Each face of an air cylinder's piston needs an end cushion, 6,000 a year in all, working from -10 to +60 °C. It must take 0.4 J while 800 N of air thrust keeps pushing, and keep the piston from touching the flat cover, which stops 1.5 mm away from the piston's face. The seat is a dish 21 mm across and 2 mm deep, undercut to 22 mm over its lowest 1.1 mm, with a 15.5 mm hole in its floor. At one end a 14 mm bush stands 1 mm out of the cover into the middle of the cushion; at the other, a nut 15 mm over its corners passes through it. Air has to get in under the piston while it rests on the cover, and the cushion should be replaceable without glue.

The part is a ring of polyurethane, 95 Shore A, 3.5 mm high, so it fills the 2 mm dish and spans the 1.5 mm gap. Injection moulding gives the foot and notches at no extra work, and one mould covers both ends.

A 21.8 mm foot, 1 mm high, snaps past the 21 mm mouth into the undercut. The mould parts at the top of the foot, and 1° of draft on the body and bore lets it release. The 16.5 mm bore leaves 1.2 mm all round the bush and 0.7 mm at the nut's corners, room for the ring to bulge inward as it squashes, and 0.5 mm of dish floor inside the ring supports that bulge.

Four notches, 2 mm wide and 0.8 mm deep, let air through to the middle at rest. The blow peaks at about 3.5 kN on 109 mm² of face, or 32 MPa. I expect about 1 mm of squash; that needs testing, above all when warm.

CAD program (CadQuery, mm):

```python
"""Buffer. End cushion; its foot at z = 0 snaps into the piston's undercut"""

from math import radians, tan
import cadquery as cq

DISH_D = 21
DISH_DEPTH = 2
BUFFER_PROUD = 1.5
BUFFER_BORE = 16.5
BUFFER_D = DISH_D - 0.1
BUFFER_FOOT_D = 21.8
BUFFER_FOOT = 1
BUFFER_DRAFT = 1
NOTCHES = 4  # let the air under the piston at rest
NOTCH_WIDTH = 2
NOTCH_DEPTH = 0.8
NOTCH_DRAFT = 5
BUFFER_HEIGHT = DISH_DEPTH + BUFFER_PROUD


def turned(points):
    """Revolves the outline of (diameter, z) points about Z."""
    outline = cq.Workplane("XZ").polyline([(d / 2, z) for d, z in points]).close()
    return outline.revolve(360, (0, 0), (0, 1))


taper = 2 * tan(radians(BUFFER_DRAFT))
buffer = turned([(BUFFER_BORE + taper * BUFFER_HEIGHT, 0), (BUFFER_D, 0), (BUFFER_FOOT_D, BUFFER_FOOT / 2), (BUFFER_FOOT_D, BUFFER_FOOT),
                 (BUFFER_D, BUFFER_FOOT), (BUFFER_D - taper * (BUFFER_HEIGHT - BUFFER_FOOT), BUFFER_HEIGHT), (BUFFER_BORE, BUFFER_HEIGHT)])
buffer = (
    buffer.faces(">Z").workplane(origin=(0, 0, BUFFER_HEIGHT))
    .polarArray(BUFFER_D / 2, 0, 360, NOTCHES)
    .rect(BUFFER_D / 2, NOTCH_WIDTH)
    .cutBlind(-NOTCH_DEPTH, taper=NOTCH_DRAFT)
)

result = buffer
```
